A sliding piece that turns a screw's thrust into two equal sideways pushes.

- Datum: where its axis crosses that of two opposed 12 mm cross rods; Y is positive away from the screw.
- Bore: 12 mm from Y -16 inward, wider before that.
- Screw: its flat tip, 13 mm in diameter, starts at Y -28 and advances 7.5 mm with about 20.5 kN.
- Cross rods: each has a flat at 25 degrees to the pusher's axis. Released, it begins 0.1 mm beside the axis at Y 1 and opens toward the screw.
- The rods may meet resistance up to 0.2 mm apart in stroke, yet must share the force.
- A fixed 3 mm pin from below, at Y -12, ends 4.2 mm from the axis. It must stop the piece turning or falling out.
- Greased and enclosed. 1,500 a year.

Two flats at 25 degrees match the cross rods. Each carries √(17.3² + 10.25²) = 20 kN at friction 0.1, so I use 100Cr6: turned, milled, hardened, and ground on the flats.

The diameter is 11.7 mm, not a close fit. In the 12 mm bore the piece floats 0.15 mm either way, which evens out 0.3 mm between the two rods. A close fit would load the first rod to meet resistance.

Its length of 24 mm runs from the screw's tip to Y -4, where the flats leave a tip 4.9 mm wide.

The pin runs in a closed track on the underside, 4 mm wide and 2.5 mm deep. Its end centres are 7.5 mm apart to match the travel, and the pin has 0.5 mm spare at each end and side. The track's floor clears the pin by 0.85 mm and has a 0.5 mm radius at its edge.

CAD program (FreeCAD, mm):

```python
"""Pusher, standing on its screw end: z = 0 is the brief's Y -28, released; +Z is the brief's +Y, and the underside faces -Y."""

import math

import FreeCAD as App
import Part
from FreeCAD import Vector

WIDTH = 116
ROOT = 0.5  # radius at the floors of loaded pockets
CHANNEL_D = 12  # H7
SCREW_L = 30
TRAVEL = 7.5  # of screw and pusher, until the head seats
LOOSE_D = CHANNEL_D - 0.3  # the pusher floats to share the force left and right
SLOPE = math.tan(math.radians(25))  # of the pusher's flats
PUSHER_L, PUSHER_EDGE = 24, 1.5
PUSHER_Y = SCREW_L + PUSHER_L - WIDTH / 2  # its tip, released
CROSS_X = 0.1
CROSS_Y = 1
PUSHER_TIP = 2 * (CROSS_X + (CROSS_Y - PUSHER_Y) * SLOPE)
GUIDE_Y = -12
TRACK_W, TRACK_DEPTH, TRACK_END = 4, 2.5, PUSHER_L + GUIDE_Y - PUSHER_Y


def rod(d, length, edge, *flats):
    """A chamfered rod standing on z = 0. Each flat is a plane, and all that lies before it is cut away."""
    part = Part.makeCylinder(d / 2, length)
    part = part.makeChamfer(edge, [e for e in part.Edges if isinstance(e.Curve, Part.Circle)])
    for flat in flats:
        waste = Part.makeBox(2 * length, 2 * length, length, Vector(-length, -length, 0))
        part = part.cut(waste.transformed(flat.toMatrix()))
    return part


PUSHER_FLATS = [
    App.Placement(Vector(s * PUSHER_TIP / 2, 0, PUSHER_L), App.Rotation(Vector(0, 0, 1), Vector(s, 0, SLOPE)))
    for s in (1, -1)
]

pusher = rod(LOOSE_D, PUSHER_L, PUSHER_EDGE, *PUSHER_FLATS)

# The track, drawn on its floor and extruded outwards
floor_y = TRACK_DEPTH - LOOSE_D / 2
r = TRACK_W / 2
low, high = TRACK_END - TRAVEL, TRACK_END
outline = Part.Wire([
    Part.LineSegment(Vector(-r, floor_y, low), Vector(-r, floor_y, high)).toShape(),
    Part.Arc(Vector(-r, floor_y, high), Vector(0, floor_y, high + r), Vector(r, floor_y, high)).toShape(),
    Part.LineSegment(Vector(r, floor_y, high), Vector(r, floor_y, low)).toShape(),
    Part.Arc(Vector(r, floor_y, low), Vector(0, floor_y, low - r), Vector(-r, floor_y, low)).toShape(),
])
track = Part.Face(outline).extrude(Vector(0, -2 * TRACK_DEPTH, 0))
track = track.makeFillet(ROOT, [e for e in track.Edges if abs(e.CenterOfMass.y - floor_y) < 1e-4])

result = pusher.cut(track)
Part.show(result)
```
